On the inner side of a welding robot's wrist, a motor lead comes out of the bend axis and runs forward into a channel. Design the cover that protects it. Measure from the bend axis, along the wrist, on the flat aluminium face. The face is rounded to 46 mm radius about the axis and has M4 threads at (-37, 0), (60, -36) and (60, 36). The lead is about 6 mm thick and arches 2 mm above the face at its centre. It leaves through the channel's open end between 125 and 150 mm, which must stay free. The torch cable moves past the outside, its centre 38 mm from the face at the front and about 28 mm at the rounded end, its radius about 15 mm, with a nut starting at 120 mm, 40 mm across there. The cover gets knocks and some spatter but carries no load. 400 a year.

The cover is a shallow shell with a curved outline. At 400 a year an injection mould is hard to justify, so it is printed in PA12 powder and painted.

It is 11 mm high with 2.5 mm walls, which leaves 8.5 mm inside. The lead's top lies about 5 mm above the face, so it has 3.5 mm to move. Outside, the top stays 7 mm from the nut. The torch cable passes 12 mm above it at the front, but only about 2 mm at the rounded end, so it may touch there as the wrist bends. The outline runs 2 mm inside the wrist's rounded end and stops at 124 mm, so the lead's way out stays open.

The torch cable moves past and could be pushed against the cover, so nothing may catch it. The upper edge is rounded to 8 mm, and the three screw heads sit at the bottom of 8 mm deep recesses. Each recess has its own 13 mm post, which stands on the wrist and leaves 3 mm of nylon under the head, so tightening doesn't bend the shell.

The part in CadQuery (millimetres):

```python
"""Wrist cover."""

import math
import cadquery as cq

CLEAR = {3: 3.4, 4: 4.5, 5: 5.5, 6: 6.6, 8: 9, 10: 11, 16: 18}
SINK = {3: 6.5, 4: 8, 5: 10, 6: 11, 8: 14, 16: 36}
PRINTED_WALL = 2.5
WRIST_COVER = [(-44, -44, 44), (60, -44, 200), (124, -40, 14), (124, 40, 14), (60, 44, 200), (-44, 44, 44)]
WRIST_COVER_H = 11
WRIST_COVER_BOLTS = [(-37, 0), (60, -36), (60, 36)]
BOLT_SIZE = 4
BOLT_GRIP = 3  # what the screws clamp


def outline(corners, inset=0):
    """A closed wire through corners (x, y, radius), moved inward by inset."""
    points = [cq.Vector(x, y, 0) for x, y, _ in corners]
    wire = cq.Workplane("XY")
    for k, (point, (_, _, r)) in enumerate(zip(points, corners)):
        back = (points[k - 1] - point).normalized()
        on = (points[(k + 1) % len(points)] - point).normalized()
        half = back.getAngle(on) / 2
        inward = (back + on).normalized()
        center = point + inward * (r / math.sin(half))
        scale = (r - inset) / r
        start = center + (point + back * (r / math.tan(half)) - center) * scale
        middle = center - inward * (r - inset)
        end = center + (point + on * (r / math.tan(half)) - center) * scale
        wire = wire.lineTo(start.x, start.y) if k else wire.moveTo(start.x, start.y)
        wire = wire.threePointArc((middle.x, middle.y), (end.x, end.y))
    return wire.close()


def domed(profile, height, radius):
    return profile.extrude(height).faces(">Z").edges().fillet(radius)


bosses = (
    cq.Workplane("XY")
    .pushPoints(WRIST_COVER_BOLTS)
    .circle(SINK[BOLT_SIZE] / 2 + PRINTED_WALL)
    .extrude(WRIST_COVER_H)
)
cavity = domed(
    outline(WRIST_COVER, PRINTED_WALL), WRIST_COVER_H - PRINTED_WALL, 8 - PRINTED_WALL
).cut(bosses)

result = (
    domed(outline(WRIST_COVER), WRIST_COVER_H, 8)
    .cut(cavity)
    .faces(">Z")
    .workplane(origin=(0, 0, WRIST_COVER_H))
    .pushPoints(WRIST_COVER_BOLTS)
    .cboreHole(CLEAR[BOLT_SIZE], SINK[BOLT_SIZE], WRIST_COVER_H - BOLT_GRIP)
)
```
